Each of our drone's six rotors hangs on a short shaft inside its motor; 1,200 a year. Take the underside of the motor's bell as zero.

Above it lie the bell, 4 mm thick, and the propeller's hub bar, 7 mm thick, both with a 10 mm bore. Four M3 screws on a 22 mm circle come down through both and enter the shaft by 5 mm. Below zero, two bearings of 15 × 28 × 7 mm span 6.5 to 13.5 and 32 to 39 mm, with a loose spacer between; their inner rings are 19.2 mm outside. The fixed housing, 36 mm across, ends 6.5 mm down. An M6 screw and washer from below hold the stack together.

The magnets drive the bell directly. The rotor lifts 109 N at 3,600 rpm. Rain falls on the hub and must not reach the bearings.

Torque goes from the magnets through the bell into the hub, so the shaft only has to carry lift and tilt. At 109 N, aluminium is ample: 7075-T6, turned in one piece so that journal, shoulder and pilot run true, and anodised with the fits masked.

From the top, a 9.96 mm pilot passes the bell and enters the hub by 3 mm, centring both. A flange 30 mm across and 5 mm thick takes the M3 threads. Beneath it an 18 mm shoulder, 1.5 mm high, bears on the inner ring alone and keeps the flange clear of the fixed housing.

The journal is 15.006 mm, a light press in both bearings. It ends 0.2 mm inside the lower one, so the washer clamps the ring and not the shaft.

The M6 thread is 14 mm deep, and a 5 mm bore above it saves weight. The bore stops about 2 mm short of the top, so rain finds no way through it. The four M3 holes do run right through the flange, above the upper bearing, so their screws are set in thread locker, which seals the threads.

CAD program (CadQuery, mm):

```python
"""Motor shaft, z up, with the bell's underside at z = 66. Its k5 journal grips both bearings, its flange takes the hub screws, its foot the screw that holds the lift. The bore is blind, against rain"""

import cadquery as cq

BEARING = (15, 28, 7)  # 6902-2RS with C3 clearance
LOWER_BEARING_Z = 27
UPPER_BEARING_Z = 52.5
BELL_WEB = 66
SHAFT_FLANGE, SHAFT_SHOULDER, SHAFT_PILOT, SHAFT_TOP, SHAFT_TAP, SHAFT_BORE_END = (30, 5), 18, 10, 73, 14, 70
HUB_SCREW_R = 11


def turned(outline):
    """A body of revolution about z, from its (radius, z) outline."""
    return cq.Workplane("XZ").polyline(outline).close().revolve(360, (0, 0, 0), (0, 1, 0))


def shaft_outline():
    radius, foot, shoulder_z = (BEARING[0] + 0.006) / 2, LOWER_BEARING_Z + 0.2, UPPER_BEARING_Z + BEARING[2]
    flange, under, pilot = SHAFT_FLANGE[0] / 2, BELL_WEB - SHAFT_FLANGE[1], SHAFT_PILOT / 2 - 0.02
    return [(radius - 0.5, foot), (radius, foot + 0.5), (radius, shoulder_z), (SHAFT_SHOULDER / 2, shoulder_z), (SHAFT_SHOULDER / 2, under), (flange, under),
            (flange, BELL_WEB), (pilot, BELL_WEB), (pilot, SHAFT_TOP - 0.5), (pilot - 0.5, SHAFT_TOP)]


outline = shaft_outline()
foot = outline[0][1]
shaft = turned([*outline, (0, SHAFT_TOP), (0, SHAFT_BORE_END + 0.9), (2.5, SHAFT_BORE_END), (2.5, foot + SHAFT_TAP), (3, foot + SHAFT_TAP), (3, foot)])
hub_screws = (
    cq.Workplane("XY", origin=(0, 0, BELL_WEB))
    .polarArray(HUB_SCREW_R, 45, 360, 4)
    .circle(1.5)
    .extrude(-SHAFT_FLANGE[1])
)

result = shaft.cut(hub_screws)
```
